This part joins a robot's wrist reducer to the motor that drives it by belt, 75 mm nearer the shoulder. Heights are from the reducer's rear shoulder, angles from the direction away from the robot's shoulder.
- Reducer: spigot Ø79.96, 14 high; six M4 threads on Ø91 at 30° and every 60°; grease ports on Ø91 at ±60°.
- Reducer pulley: Ø71, from 15 to 26.5. Motor pulley: Ø44, with a Ø28 hub reaching down to 7; the motor's Ø14 shaft runs on through it to 3.
- Motor plate: 84 wide, underside at 27; M4 screws ±22 along and ±36 across from the motor's axis. It slides 2 mm back and 9 forward.
- On Ø110: M4 hood spacers at ±108° and a Ø5 pin at 75°.
- Belt pull on the motor 130 N; motor 1.7 kg.
- The arm's floor is 16 below, its walls 75 to either side.
- The belt stays dry. 100 a year.

Belt tension and pulley alignment both depend on one stiff link between reducer and motor, so I make it a single milled tray of 6061. Its 80 mm bore centres it on the reducer's spigot. A round part of R60 surrounds the reducer's pulley, and a tail 86 mm wide reaches 112 mm out under the motor.

The tray is 27 mm high, up to the motor plate, which slides on its rim. The floor is 13 mm thick: it holds the spigot over its depth and sinks the six M4 heads by 4.5 mm, below the belt. The room for the pulley is 101 mm across, just enough for those heads, and leaves a 9.5 mm rim for the spacers' threads and the pin.

The motor pulley's hub dips below the floor's top and the motor's shaft ends only 3 mm above its underside, so a slot goes through there, long enough for the whole slide. Two 7 mm holes give access to the grease ports with the tray in place.

The part in build123d (millimetres):

```python
"""Belt case. Dry tray for the belt, piloted on reducer 2; the motor plate slides on its rim"""

import math
from build123d import *

LEAD = 0.5  # lead-in chamfer
PITCH = {2.5: 0.45, 3: 0.5, 4: 0.7, 5: 0.8, 6: 1, 8: 1.25, 12: 1.75}
TAP_DRILL = {2.5: 2.05, 3: 2.5, 4: 3.3, 5: 4.2, 6: 5, 8: 6.8, 12: 10.2}
CLEAR = {3: 3.4, 4: 4.5, 5: 5.5, 6: 6.6, 8: 9}
COUNTERBORE = {3: 6, 4: 8, 5: 10, 6: 11}
THREAD_L = {"rear cover": 7.5, "hatch cover": 9.5, "reducer 1": 11, "stator socket": 4.8, "grease port": 9, "tube": 7, "clamp": 7.2, "buffer": 9, "reducer 2": 12, "tip ring": 10.5, "tool": 14, "belt case": 10}  # blind threads
DOWEL_L = {"wall": 12, "reducer seat": 11, "ring": 9, "arm": 11, "torque post": 10.5, "tool": 10, "flange": 7, "tip ring": 5, "zero": 4.5}  # blind dowel holes
REAR_PILOT_D = 80
GREASE_2 = (91, [-60, 60])
OFFSET = 75  # motor 2 stands this far inboard
PULLEY_RIM_D = 71
BELT_CASE_R, BELT_CASE_H, BELT_FLOOR_T, TAIL_X, TAIL_Y = 60, 27, 13, -112, 43
PULLEY_ROOM_D, MOTOR_ROOM_D, HUB_ROOM_D, GREASE_WAY_D = 101, 54, 34, 7
BELT_CASE_BOLTS = (91, [30 + 60 * k for k in range(6)])
MOTOR_PLATE_SCREWS, TAKE_UP, LET_OFF = [(a, b) for a in (-22, 22) for b in (-36, 36)], 2, 9  # the plate slides so far away from axis 2, and toward it
POSTS = (110, [-108, 108])
TORQUE_POST = (POSTS[0], [75])
TORQUE_POST_D = 5


def sin(a):
    return math.sin(math.radians(a))


def cos(a):
    return math.cos(math.radians(a))


def tan(a):
    return math.tan(math.radians(a))


def spots(pattern, x=0):
    """The places of a bolt circle (diameter, angles) whose centre lies at x."""
    return [(x + pattern[0] / 2 * cos(a), pattern[0] / 2 * sin(a)) for a in pattern[1]]


def on_top(places, z):
    """Places on a face that looks up."""
    return [Pos(x, y, z) for x, y in places]


def under(places, z):
    """Places on a face that looks down."""
    return [Pos(x, y, z) * Rot(180, 0, 0) for x, y in places]


def chamfered(corners):
    """Corners (d, z) or (d, z, chamfer) of a turned section as plain (r, z) points."""
    points, result = [Vector(c[0] / 2, c[1]) for c in corners], []
    for k, corner in enumerate(corners):
        p = points[k]
        ends = [p + (points[n % len(points)] - p).normalized() * corner[2] for n in (k - 1, k + 1)] if len(corner) > 2 else [p]
        result += [(q.X, q.Y) for q in ends]
    return result


def half_section(corners):
    """The face that is revolved into a turned piece."""
    return Face(Wire.make_polygon([(r, 0, z) for r, z in chamfered(corners)]))


def rounded(corners):
    """A face from corners (x, y) or (x, y, radius)."""
    face = Face(Wire.make_polygon([c[:2] for c in corners]))
    for x, y, radius in (c for c in corners if len(c) > 2):
        face = face.fillet_2d(radius, [face.vertices().sort_by_distance((x, y, 0))[0]])
    return face if face.normal_at().Z > 0 else -face


def both_sides(corners):
    """Corners of one side, followed by their mirror images."""
    return corners + [(c[0], -c[1], *c[2:]) for c in reversed(corners)]


def bore(*steps, point=False):
    """Cuts a hole of these (diameter, depth) steps at the current places; point: it ends in a drill's cone."""
    d, depth = steps[-1]
    corners = [(0, 0), *((a, -b) for a, b in steps), (0, -depth - point * d / 2 * tan(20))]
    add(Solid.revolve(half_section(corners), 360, Axis.Z), mode=Mode.SUBTRACT)


def plain_hole(d, depth):
    bore((d, 0), (d, depth))


def tap_drill_depth(m, depth):
    return depth + 1.6 * PITCH[m]


def tapped_hole(m, depth):
    """A blind thread with its tap drill's run-out."""
    bore((m, 0), (m, depth), (TAP_DRILL[m], depth), (TAP_DRILL[m], tap_drill_depth(m, depth)), point=True)


def counterbored_hole(m, head_depth, depth):
    bore((COUNTERBORE[m], 0), (COUNTERBORE[m], head_depth), (CLEAR[m], head_depth), (CLEAR[m], depth))


def dowel_hole(d, depth, blind=True):
    """Reamed H7, with a lead-in."""
    tail = [(d - 0.2, depth), (d - 0.2, depth + 1)] if blind else []
    bore((d + 2 * LEAD, 0), (d, LEAD), (d, depth), *tail, point=blind)


def belt_case_outline():
    with BuildSketch() as plan:
        Circle(BELT_CASE_R)
        add(rounded(both_sides([(TAIL_X, TAIL_Y, 8), (0, TAIL_Y)])))
        fillet([v for v in plan.vertices() if -BELT_CASE_R < v.X < 0], 12)
    return plan.sketch


def belt_room():
    with BuildSketch() as plan:
        Circle(PULLEY_ROOM_D / 2)
        add(rounded(both_sides([(-OFFSET - TAKE_UP - MOTOR_ROOM_D / 2, MOTOR_ROOM_D / 2 - 5, 20), (0, PULLEY_RIM_D / 2 + 3)])))
        fillet([v for v in plan.vertices() if -PULLEY_ROOM_D / 2 < v.X < 0], 3)
    return plan.sketch


def hub_room():
    with BuildSketch() as plan:
        with Locations((-OFFSET + (LET_OFF - TAKE_UP) / 2, 0)):
            SlotCenterToCenter(LET_OFF + TAKE_UP, HUB_ROOM_D)
    return plan.sketch


BELT_CASE_THREADS = [(a - OFFSET, b) for a, b in MOTOR_PLATE_SCREWS] + spots(POSTS)
BELT_CASE_HEAD_DEPTH = 4.5

with BuildPart() as case:
    extrude(belt_case_outline(), amount=BELT_CASE_H)
    extrude(Plane.XY.offset(BELT_FLOOR_T) * belt_room(), amount=BELT_CASE_H, mode=Mode.SUBTRACT)
    extrude(hub_room(), amount=BELT_FLOOR_T, mode=Mode.SUBTRACT)
    with Locations(under([(0, 0)], 0)):
        bore((REAR_PILOT_D + 2, 0), (REAR_PILOT_D, 1), (REAR_PILOT_D, BELT_FLOOR_T))
    with Locations(on_top(spots(BELT_CASE_BOLTS), BELT_FLOOR_T)):
        counterbored_hole(4, BELT_CASE_HEAD_DEPTH, BELT_FLOOR_T)
    with Locations(on_top(spots(GREASE_2), BELT_FLOOR_T)):
        plain_hole(GREASE_WAY_D, BELT_FLOOR_T)
    with Locations(on_top(BELT_CASE_THREADS, BELT_CASE_H)):
        tapped_hole(4, THREAD_L["belt case"])
    with Locations(on_top(spots(TORQUE_POST), BELT_CASE_H)):
        dowel_hole(TORQUE_POST_D, DOWEL_L["torque post"])

result = case.part
```
